Keep a toothed belt from running off the open end of its pulley. The pulley sits on a robot's reducer and turns at up to 4,050 rpm, both ways.

From the pulley's end shoulder, which is the datum, a spigot 59 mm across stands out 1.5 mm. Your piece goes over it and lies on the shoulder. Leave at least 0.4 mm of the spigot free, because its end is spread to hold you. The pulley's tips are 65.7 mm across and the belt's back runs at 69.1 mm.

The belt touches the piece lightly, on its edge, and must not climb it or fray. During service the slack belt is lifted over it, with the motor moved 8 mm closer, so keep it under 73 mm. 1,600 a year.

The piece only guides, so it is a thin ring: 1 mm of 5052-H32, an alloy soft enough to form cold without cracking. A pierced disc is spun over a former, which needs only simple tooling. It is then tumbled smooth, so that no burr frays the belt.

The bore is 59 mm, to sit on the spigot, and 0.5 mm of spigot stays free for the spread end. The outside is 71 mm, about 1 mm above the belt's back all round. That is enough to hold it, and low enough for a slack belt to pass.

The last 2 mm of radius lean away from the belt by 0.5 mm, about 14°. A belt that wanders meets a slope and slides back, where a square edge would cut into its side.

The model, in CadQuery:

```python
"""Belt flange 5M 42 teeth."""

import math
import cadquery as cq

LEAD_IN = 0.5
P42 = {"pitch": 5, "teeth": 42, "hub_d": 71}
FLANGE_T = 1
FLANGE_FLARE = 2
HTD = {5: {"cord": 0.57, "depth": 2.16}}  # pitch line above the tips; the groove's depth (ISO 13050)


def pitch_d(pulley):
    return pulley["pitch"] * pulley["teeth"] / math.pi


def tip_d(pulley):
    return round(pitch_d(pulley) - 2 * HTD[pulley["pitch"]]["cord"], 2)


def spigot_d(pulley):
    return round(tip_d(pulley) - 2 * HTD[pulley["pitch"]]["depth"] - 2)


def flange_back(pulley):
    """Bore, knee and edge of a flange, on the side away from the belt, as (r, z)."""
    r, lean = pulley["hub_d"] / 2, math.atan2(LEAD_IN, FLANGE_FLARE)
    return [(spigot_d(pulley) / 2, FLANGE_T), (r - FLANGE_FLARE - FLANGE_T * math.tan(lean / 2), FLANGE_T), (r - FLANGE_T * math.sin(lean), LEAD_IN + FLANGE_T * math.cos(lean))]


pulley = P42

r = pulley["hub_d"] / 2
flange = (
    cq.Workplane("XZ")
    .polyline([(spigot_d(pulley) / 2, 0), (r - FLANGE_FLARE, 0), (r, LEAD_IN), *flange_back(pulley)[::-1]])
    .close()
    .revolve(360, (0, 0), (0, 1))
)

result = flange
```
